Design the tail boom of a 30 g toy helicopter, 200,000 a year, which carries a level tailplane and an upright fin and serves children as a handle: held level by the fin, it bears the whole weight, centred 27.3 mm ahead of the datum. The datum is the axis of a 1.2 mm cross screw that clamps the boom's root in a 2 mm wide, 4 mm round space between two frame halves, with x running aft and y across; a 1.25 mm frame peg, 2 mm long, also enters the root at x -4.4, and the boom leaves the frame between x 3.4 and 4.2. Two braces bear on faces 5.4 mm apart at x 55.4, z -1.3, each with a 1.2 mm tapping screw along y, and the fin brings two 1.3 mm studs along y at x 95.2 and 99.4, seated at y -0.3.

A handle that gets dropped should bend and not snap, so boom and tailplane are one polypropylene moulding, parted through the boom's axis. All five cross holes run along y, and a single slide draws them.

The boom is a 3 mm rod. Its weakest section is the flat just ahead of the fin, at x 91.2: 0.294 N × 118.5 mm = 35 N mm, over 1.77 mm³, gives 20 MPa against a yield near 30. Behind it a paddle 1.85 mm thick and 3.3 mm high makes up for the stud holes, which are 1.45 mm for easy entry.

The root is a flat tang, 2 mm thick. Its 1.2 mm hole presses on the 1.25 mm peg, which holds the boom while the frame is still open, and the screw then passes through a 1.4 mm hole. A lug under the tailplane takes both brace screws in one 0.95 mm pilot. The tailplane spans 32 mm at 1.1 mm thick, with two windows that save mass at the tail.

CAD program (FreeCAD, mm):

```python
"""Boom. Boom and horizontal stabilizer, along x from the screw through its tang."""

import FreeCAD as App
import Part
from FreeCAD import Vector

shaft_fit = 0.05
play = 0.15
screw_pilot = 0.95
screw_clear = 1.4
boom_d = 3
boom_l = 101.2
boom_start = 2.9
boom_seam_x, boom_seam = 84.5, (0.3, 0.12)  # width, depth
tang_t, tang_d = 2, 4
tang_peg_x, tang_peg_d, tang_nose_d = -4.4, 1.25, 2.6  # the right half's peg, pressed into the tang
stabilizer = [(52.6, 0), (58, 14), (69.3, 16.3), (64, 0)]
stabilizer_window = [(56.4, 3), (59.9, 12), (65.8, 13.2), (62.5, 3)]
stabilizer_t, stabilizer_top = 1.1, 1.55
brace_lug, lug_w, lug_r = (55.4, -1.3), 5.4, 1.55
fin_flat = 91.2
paddle_y = 0.3
paddle_t = 1.85
fin_stud_xs = (95.2, 99.4)
fin_stud_d = 1.3


def both_sides(half):
    """A closed outline from its half on one side of the x axis."""
    return [*half, *[(x, -y) for x, y in reversed(half) if y]]


def rod(x, r, length):
    """A cylinder along the x axis, from x on."""
    return Part.makeCylinder(r, length, Vector(x, 0, 0), Vector(1, 0, 0))


def pin(at, r, half):
    """A cylinder along y at (x, z), half its length to each side."""
    return Part.makeCylinder(r, 2 * half, Vector(at[0], -half, at[1]), Vector(0, 1, 0))


def round_ended(points, half):
    """A prism along y: an arc through the first three (x, z) points, closed by lines through the others."""
    p = [Vector(x, -half, z) for x, z in points]
    arc = Part.Arc(*p[:3]).toShape()
    lines = Part.makePolygon([*p[2:], p[0]])
    return Part.Face(Part.Wire([arc, *lines.Edges])).extrude(Vector(0, 2 * half, 0))


def sheet(outline):
    """A flat plate as thick as the stabilizer, at its height."""
    points = [Vector(x, y, stabilizer_top) for x, y in outline]
    return Part.Face(Part.makePolygon([*points, points[0]])).extrude(Vector(0, 0, -stabilizer_t))


def edges_at_x(shape, x):
    return [e for e in shape.Edges if abs(e.CenterOfMass.x - x) < 1e-4]


boom_holes = [((tang_peg_x, 0), tang_peg_d - shaft_fit), (brace_lug, screw_pilot), *[((x, 0), fin_stud_d + play) for x in fin_stud_xs]]

boom = rod(boom_start, boom_d / 2, boom_l - boom_start)
seam = rod(boom_seam_x, boom_d, boom_seam[0]).cut(rod(boom_seam_x, boom_d / 2 - boom_seam[1], boom_seam[0]))
boom = boom.cut(seam)

# paddle for the fin
paddle_l, paddle_h = boom_l - fin_flat - 1, boom_d + 0.3
paddle = Part.makeBox(paddle_l, paddle_t, paddle_h, Vector(boom_l + 0.1 - paddle_l, -paddle_y, -paddle_h / 2))
corners = [e for e in paddle.Edges if abs(e.CenterOfMass.y - (paddle_t / 2 - paddle_y)) < 1e-4]
paddle = paddle.makeFillet(1, corners)
boom = boom.fuse(paddle)
boom = boom.cut(Part.makeBox(boom_l, boom_d, 2 * boom_d, Vector(fin_flat, -paddle_y - boom_d, -boom_d)))

nose_r = tang_nose_d / 2
nose = round_ended(
    [(tang_peg_x, nose_r), (tang_peg_x - nose_r, 0), (tang_peg_x, -nose_r), (0, -nose_r), (0, nose_r)],
    tang_t / 2,
)
neck = Part.makeBox(boom_start + 0.1, tang_t, 2, Vector(0, -tang_t / 2, -1))
tang = pin((0, 0), tang_d / 2 - 0.1, tang_t / 2).multiFuse([neck, nose])
tang = tang.cut(pin((0, 0), screw_clear / 2, tang_t))

plate = sheet(both_sides(stabilizer))
plate = plate.makeFillet(3, edges_at_x(plate, stabilizer[1][0]))
plate = plate.makeFillet(0.6, edges_at_x(plate, stabilizer[2][0]))
for side in (1, -1):
    plate = plate.cut(sheet([(x, side * y) for x, y in stabilizer_window]))

# lug for the braces
lug_x, lug_z = brace_lug
lug_top = stabilizer_top - 0.5
lug = round_ended(
    [(lug_x - lug_r, lug_z), (lug_x, lug_z - lug_r), (lug_x + lug_r, lug_z), (lug_x + lug_r, lug_top), (lug_x - lug_r, lug_top)],
    lug_w / 2,
)

boom = boom.multiFuse([tang, plate, lug]).removeSplitter()
for at, d in boom_holes:
    boom = boom.cut(pin(at, d / 2, lug_w))

result = boom.removeSplitter()
Part.show(result)
```
